The lens opening of a drone's camera ball needs a frame that holds a glass disc, 24 mm in diameter and 1 mm thick, and seals out dust and drizzle. It goes into the ball's front shell from behind. The shell has a 33 mm round opening with a flat seat round it on the inside, which is the datum; the shell's outer edge is 3 mm ahead of the seat, and 2.7 mm at the top, and nothing may stand out beyond it. The camera's barrel, 19 mm in diameter, turns by 35° each way with its front 3 mm behind the seat, and must not touch. The view through the glass is 60° wide. The ball works in full sun, close to grass; 1,500 are made a year.

Glass and shell are both bonded, so the frame needs a clean ledge for each and no screws. I mould it in black ASA, which stands sunlight and keeps stray light off the lens.

A flange 35.6 mm in diameter and 2 mm thick bears on the seat from behind, where the glue holds it. Ahead of it a collar of 32.8 mm centres the part in the opening with 0.1 mm for glue. The glass lies in a recess 24.8 mm wide and 1 mm deep, flush with the back of the flange. That leaves 1 mm to the turning camera.

The clear opening is 21 mm, wider than the barrel. From there the front rises in stepped rings to a rim 2.7 mm ahead of the seat, level with the shell at its lowest place. The glass then lies 3.7 mm behind the rim, where grass hardly reaches it.

The part in FreeCAD (millimetres):

```python
"""Bezel. About the lens axis, z toward the front, from the seat in the front shell."""

import FreeCAD as App
import Part
from FreeCAD import Vector

WALL = 1.3  # small mouldings
GLUE = 0.1  # bond line
LENS_R = 16.5
APERTURE_R = 10.5
GLASS_D = 24
BEZEL_STEPS = [(15.7, 2.7), (15, 1.7), (13.6, 1.7), (12.9, 0.7), (11.4, 0.7)]  # (radius, height) of its rings

seat, rim = LENS_R - GLUE, GLASS_D / 2 + 0.4
profile = [
    (APERTURE_R, -1),
    (rim, -1),
    (rim, -2),
    (LENS_R + WALL, -2),
    (LENS_R + WALL, 0),
    (seat, 0),
    (seat, BEZEL_STEPS[0][1]),
    *BEZEL_STEPS,
    (APERTURE_R, -0.2),
]
points = [Vector(r, 0, z) for r, z in profile]
face = Part.Face(Part.makePolygon(points + points[:1]))
bezel = face.revolve(Vector(0, 0, 0), Vector(0, 0, 1), 360)

result = bezel
Part.show(result)
```
